One end of a robot's tubular battery housing needs a closure, which also carries that end of the housing on the robot. Lengths are from the tube's end face.

- Stainless steel tube: 60 outside, 54 bore. The mouth is 55.5 for the first 9 mm, followed by a 3 mm lead-in. Four countersunk M3 screws enter radially at 6, 90° apart.
- The battery ends 30 inside. On it sits a foam pad, 52 outside, 10 bore and 6 thick, which the closure squeezes to 4.
- Outside, an open fork 15 thick, with a slot of 26.3, stands from 6.5 to 21.5.
- A relief valve, M10x1 with a 20 mm thread, screws in from the outer end. It opens at 0.5 bar; if it sticks, the closure must hold 3 bar from inside.
- From outside, 2 bar at 20 m.
- The housing is opened often, by hand, with a hex key and a flat blade. It weighs just under 2 kg.
- Sea water; four a year.

Acetal doesn't corrode beside a metal tube and turns cleanly from rod, so flange, spigot and neck are one piece.

The 53.7 spigot reaches 26 in and squeezes the pad to 4. It has two O-ring grooves at 16 and 22, beyond the screw holes, with about 16% of squeeze on a 2.5 cord. A 55.2 pilot takes the M3 threads. At 3 bar inside, 0.3 x 2290 / 4 = 172 N falls on each screw, about 10 MPa on the acetal.

Spigot and pilot have 0.3 of play. From 20 to 40 °C the acetal outgrows the steel by 53.7 x 0.000094 x 20 = 0.1, and soaking swells it by 0.2 to 0.3%, or up to 0.16. With a play of 0.1 the warmth alone would make the plug stick. The grooves' roots are at 49.8; if the plug sits 0.15 off centre, the O-rings still have about 10% of squeeze on the slack side.

Outside water pushes with 458 N on the narrow shoulder at the tube's end, under 6 MPa.

The 64 flange ends at 6, short of the fork, and fingers hook behind it. A 2 mm rebate beneath it, 57 across, lets a blade start the plug. The 26 neck lies in the fork, with 0.5 of play between fork and flange. The valve's port runs through it.

The spigot's end presses on the pad all round. If the foam has closed cells, this shuts the gas beside the battery off from the valve, so the pad's designer is asked for a slot 5 wide through the pad, from its bore to its rim. The valve is unscrewed before the four screws, to vent the housing: 0.5 bar alone would push the plug out with 0.05 x 2290 = 115 N.

The part in build123d (millimetres):

```python
"""Battery plug."""

from functools import cache
from build123d import *

PITCH = {3: 0.5, 4: 0.7, 5: 0.8, 6: 1, 8: 1.25, 10: 1, 12: 1.5, 16: 1.5, 20: 1.5}  # M10 to M20 are fine threads
GROOVE_W = 3.3
SERVICE_DEPTH = 2.1  # 16% of squeeze, for a plug that is opened often
PLUG_PLAY = 0.3  # warm and soaked, acetal outgrows the steel tube by up to 0.26
PORT = 10
SPIGOT_L = 26
SPIGOT_SCREW = 6
SPIGOT_GROOVES = (16, 22)
CAN_MOUTH = 57.5
CAN_PILOT = 8.5
BATTERY_BORE = 54
BATTERY_MOUTH = 55.5
BUNG_FLANGE = 6
BUNG_NECK = 26
BUNG_TAP = 6.6
BUNG_D, BUNG_REBATE = 64, (57, 2)  # a blade in the rebate starts the plug, and fingers hook behind its flange
BUNG_ROOM = 34
PLUG_ROOM = 24
HOLDER_T = 15
END_PLAY = 0.5
NECK_L = HOLDER_T + 2 * END_PLAY
HIGH = (Align.CENTER, Align.CENTER, Align.MAX)


def radial(r, angles, z):
    return [Rot(0, 0, a) * Pos(r, 0, z) * Rot(0, 90, 0) for a in angles]


QUARTERS = (45, 135, 225, 315)
BUNG_TAPS = radial((BATTERY_MOUTH - PLUG_PLAY) / 2, QUARTERS, -SPIGOT_SCREW)


def nearest(builder, x, y):
    return builder.vertices().sort_by_distance((x, y, 0))[0]


def outline(corners):
    """A polygon; a third number rounds that corner, or chamfers it if it is negative."""
    with BuildSketch() as sketch:
        with BuildLine():
            Polyline([c[:2] for c in corners], close=True)
        make_face()
        for x, y, size in (c for c in corners if len(c) == 3):
            fillet(nearest(sketch, x, y), size) if size > 0 else chamfer(nearest(sketch, x, y), -size)
    return sketch.sketch


def half(*corners):
    """The half section of a turned piece; its corners are (diameter, z), rounded or chamfered as in outline."""
    return Plane.XZ * outline([(c[0] / 2, *c[1:]) for c in corners])


def drill(places, d, depth):
    """Blind holes, with the point of a 118 degree drill."""
    with Locations(*places):
        Cylinder(d / 2, depth, align=HIGH, mode=Mode.SUBTRACT)
    with Locations(*[p * Pos(0, 0, -depth) for p in places]):
        Cone(0, d / 2, 0.3 * d, align=HIGH, mode=Mode.SUBTRACT)


def pierce(places, d, depth):
    with Locations(*[p * Pos(0, 0, 1) for p in places]):
        Cylinder(d / 2, depth + 1, align=HIGH, mode=Mode.SUBTRACT)


def tap(places, d, depth):
    pierce(places, d, depth)
    drill(places, d - PITCH[d], depth + 3 * PITCH[d])


def grooves(root, stations, width=GROOVE_W):
    for z in stations:
        revolve(half((root, z - width / 2), (root + 12, z - width / 2), (root + 12, z + width / 2), (root, z + width / 2)), Axis.Z, mode=Mode.SUBTRACT)


def can_spigot(d, z, way, mouth=CAN_MOUTH):
    """What fits a tube's end at z: a pilot for the screws, then the spigot of diameter d."""
    return [(mouth - PLUG_PLAY, z), (mouth - PLUG_PLAY, z + way * CAN_PILOT), (d, z + way * (CAN_PILOT + 1)), (d, z + way * SPIGOT_L, -1)]


def battery_end(room, port, *shoulder):
    """Shuts the tube, whose end lies on z = 0: a hollow spigot, a flange, that shoulder, and a neck with its port."""
    floor, top, (land, gap) = room - SPIGOT_L, shoulder[-1][1] + NECK_L, BUNG_REBATE
    with BuildPart() as end:
        revolve(half((port, floor), (BUNG_ROOM, floor, 1), (BUNG_ROOM, -SPIGOT_L, -0.5), *can_spigot(BATTERY_BORE - PLUG_PLAY, 0, -1, BATTERY_MOUTH)[::-1], (land, 0), (land, gap),
                     (BUNG_D, gap), (BUNG_D, BUNG_FLANGE, -0.5), *shoulder, (BUNG_NECK, top, -0.5), (port, top)), Axis.Z)
        grooves(BATTERY_BORE - 2 * SERVICE_DEPTH, [-z for z in SPIGOT_GROOVES])
        tap(BUNG_TAPS, 3, BUNG_TAP)
    return end.part


@cache
def make_battery_plug():
    return battery_end(PLUG_ROOM, PORT, (BUNG_NECK, BUNG_FLANGE))


result = make_battery_plug()
```
